A clockwork for a walking toy runs between two plates. Yours is the left one, and it also has to hold the right one, of 0.5 mm sheet, 8.2 mm away, face to face.

Datum: winding arbor; x toward the feet, z forward. Shafts: arbor 2.2 mm at (0, 0); crank 1.8 at (11.2, 0); pivots of 1.3 at (-11.2, 0), (-16.7, -7.9) and (-9.9, -10.1). Two fixed pins with 1.5 mm shanks: the spring's post at (-7.0, 11.2) and a leg guide at (-6.0, 0), which stands outward and whose 0.35 mm rivet head must stay out of the works.

Wheels sweep 9.84 mm radius at the arbor and 8.24 mm at (-11.2, 0). Below, at x = 13.95, lie two 0.25 mm sheets with slots 2.7 mm wide at z = ±8.9, midway between the plates. The spring pulls its post with 3 N, and teeth push with 4 N. The gears have module 0.4, so centres matter. 50,000 a year, dry rooms.

Plate and spacers can be one stamping, which saves separate pillars and their riveting. I choose 0.5 mm galvanised DX51D: forces of 3 to 4 N ask no more, and the zinc does for dry rooms.

Three flanges bend up from the edge. Two stand with their inner faces at z = ±8.9, beside the crank, and one at x = -20, which clears the second wheel by 0.56 mm. Their ends set the 8.2 mm, and a tang on each goes through the other plate and folds over. The two lower flanges also carry tabs, 2.4 mm wide, for the slots below.

The shaft holes have 0.05 mm of play and are shaved after piercing, because module 0.4 teeth soon lose contact when centres wander. The leg guide stands on a dimple raised 0.6 mm outward, so its rivet head lies sunk in the hollow.

The model, in build123d:

```python
"""Motor frame. The arbor, the brief's datum, is at x = -13.5, y = 16 here. x runs toward the feet, y is the brief's z,
and z runs toward the right plate, from 0 midway between the plates."""

from math import cos, pi, radians, sin
from build123d import *

TIN, TIN_R, TIN_TAB_R = 0.25, 0.25, 0.15
PLATE, PLATE_R, PLATE_TAB_R = 0.5, 0.4, 0.25
TAB_W = 2.4
STRAP_X = 0.7
MODULE = 0.4
MAIN_TEETH = 48
SECOND_TEETH = 40
PINION_TEETH = 8
ARBOR = (-13.5, 16)
GUIDE_SPAN = 17.2
FRAME_IN = 4.1
FRAME_TOP = -33.5
FOOT_L = 7.5
FOOT_Z = 8.9
DIMPLE_D, DIMPLE_H = 3.6, 0.6  # the leg guide stands on a dimple, which keeps its rivet head out of the works
SHAFT_D = 1.8
SHAFT_END = 1.5
PIVOT_D = 1.3
PLAY = 0.1
PIVOT_PLAY = 0.05
ARBOR_TAIL = 2.2
PALLET_SPAN = 7.2
ESCAPE_WAY = 235
PALLET_WAY = -18
POST_WAY = 122
POST_AT = 13.2


def polar(r, angle, about=(0, 0)):
    return about[0] + r * cos(radians(angle)), about[1] + r * sin(radians(angle))


MAIN_CENTRES = MODULE * (MAIN_TEETH + PINION_TEETH) / 2
CRANK = polar(MAIN_CENTRES, 0, ARBOR)
SECOND = polar(MAIN_CENTRES, 180, ARBOR)
ESCAPE = polar(MODULE * (SECOND_TEETH + PINION_TEETH) / 2, ESCAPE_WAY, SECOND)
PALLET = polar(PALLET_SPAN, PALLET_WAY, ESCAPE)
POST = polar(POST_AT, POST_WAY, ARBOR)
GUIDE = polar(GUIDE_SPAN, 180, CRANK)
FRAME_OUT, FRAME_FOOT = FRAME_IN + PLATE, STRAP_X - TIN


def outline(corners):
    """A face through corners (u, v) or (u, v, radius)."""
    with BuildSketch() as sketch:
        Polygon(*[c[:2] for c in corners], align=None)
        for c in corners:
            if len(c) > 2 and c[2]:
                fillet(sketch.vertices().sort_by_distance(c[:2])[0], c[2])
    return sketch.face()


def box(u0, u1, v0, v1, r=0):
    """Corners of a rectangle, rounded at v1."""
    return [(u0, v0), (u1, v0), (u1, v1, r), (u0, v1, r)]


def wall(plane, corners, t=TIN, mode=Mode.ADD):
    extrude(plane * outline(corners), amount=t, dir=plane.z_dir, mode=mode)


def edge(plane, u, v, way=90):
    return Plane(plane.location * Pos(u, v) * Rot(0, 0, way - 90))


def fold(at, spans, angle, t=TIN, r=TIN_R):
    """Bends the spans of an edge toward its +z (or -z), and gives the plane of the next wall."""
    axis = Axis(at.from_local_coords((0, 0, t + r if angle > 0 else -r)), at.x_dir if angle > 0 else -at.x_dir)
    for a, b in spans:
        section = Face(Wire.make_polygon([at.from_local_coords(p) for p in ((a, 0, 0), (b, 0, 0), (b, 0, t), (a, 0, t))]))
        revolve(section, axis, abs(angle))
    lift = Pos(0, 0, t + r if angle > 0 else -r)
    return Plane(at.location * lift * Rot(angle, 0, 0) * lift.inverse())


def tab_blank(through, length, t=TIN, r=TIN_TAB_R):
    """The length of a tab before it is folded."""
    return through - r + pi / 2 * (r + t / 2) + length


def tab(at, width, through, length, way, folded, t=TIN, r=TIN_TAB_R):
    """A round-ended tab that passes through other sheet and is folded flat on it, toward +z (way 1) or -z (way -1)."""
    half = width / 2
    if not folded:
        return wall(at, box(-half, half, 0, tab_blank(through, length, t, r), 0.45 * width), t)
    wall(at, box(-half, half, 0, through - r), t)
    wall(fold(edge(at, 0, through - r), [(-half, half)], 90 * way, t, r), box(-half, half, 0, length, 0.45 * width), t)


def frame_outline():
    mid, half = CRANK[1], FOOT_Z - PLATE_R
    return [(FRAME_FOOT, mid - half), (FRAME_FOOT, mid + half), (FRAME_FOOT - FOOT_L - 1, mid + half, 1), (POST[0] + 2, POST[1] + 2.5, 2), (POST[0] - 4, POST[1] + 2.5, 2),
            (FRAME_TOP + PLATE_R, mid + half, 1), (FRAME_TOP + PLATE_R, ESCAPE[1] - 2, 1), (PALLET[0] - 6, PALLET[1] - 2.5, 2), (PALLET[0] + 3, PALLET[1] - 2.5, 2), (FRAME_FOOT - FOOT_L - 1, mid - half, 1)]


def pillars():
    """The frame's three flanges: a point on each one's inner face, the way that it looks outward, and its span from there."""
    tang = FRAME_FOOT - FOOT_L + 2.4
    return [((tang, CRANK[1] + FOOT_Z), 90, (-2.4, FOOT_L - 2.4)), ((tang, CRANK[1] - FOOT_Z), -90, (2.4 - FOOT_L, 2.4)), ((FRAME_TOP, CRANK[1] + 3), 180, (-3.5, 3.5))]


def bearings(arbor_d):
    """Place and size of the train's holes in a plate."""
    return [(at, d + PIVOT_PLAY) for at, d in ((ARBOR, arbor_d), (CRANK, SHAFT_D), (SECOND, PIVOT_D), (ESCAPE, PIVOT_D), (PALLET, PIVOT_D))]


def plate_holes(s, arbor_d, formed):
    """The dimple and the holes of the plate at +z (s = 1) or -z (s = -1, this one). Before it is formed it has no dimple, and its bearings have stock for shaving."""
    inside = lambda at: Plane((*at, s * FRAME_IN), z_dir=(0, 0, s))
    if formed:
        for lift, mode in ((PLATE, Mode.ADD), (0, Mode.SUBTRACT)):
            with Locations(inside(GUIDE).offset(lift)):
                Cone(DIMPLE_D / 2 + DIMPLE_H, DIMPLE_D / 2, DIMPLE_H, align=(Align.CENTER, Align.CENTER, Align.MIN), mode=mode)
    holes = [(at, d - PLAY * (not formed)) for at, d in bearings(arbor_d)] + [(POST, SHAFT_END + 0.05)] + [(GUIDE, SHAFT_END + 0.05)] * formed
    for at, d in holes:
        extrude(inside(at) * Face(Wire.make_circle(d / 2)), amount=PLATE + DIMPLE_H, mode=Mode.SUBTRACT)


folded = True
formed = True

plate, across = Plane.XY.offset(-FRAME_OUT), 2 * FRAME_IN - PLATE_R
with BuildPart() as frame:
    wall(plate, frame_outline(), PLATE)
    plate_holes(-1, ARBOR_TAIL, formed)
    for at, way, span in pillars():
        pillar = fold(edge(plate, *polar(-PLATE_R, way, at), way), [span], 90, PLATE, PLATE_R)
        wall(pillar, box(*span, 0, across, PLATE / 2), PLATE)
        tab(edge(pillar, 0, across), TAB_W, PLATE, 1.6, 1, folded, PLATE, PLATE_TAB_R)
        if way != 180:
            tab(edge(pillar, max(span, key=abs), FRAME_IN - PLATE_R, 90 - way), TAB_W, 2 * TIN, 3, 1, folded, PLATE, PLATE_TAB_R)

result = frame.part
```
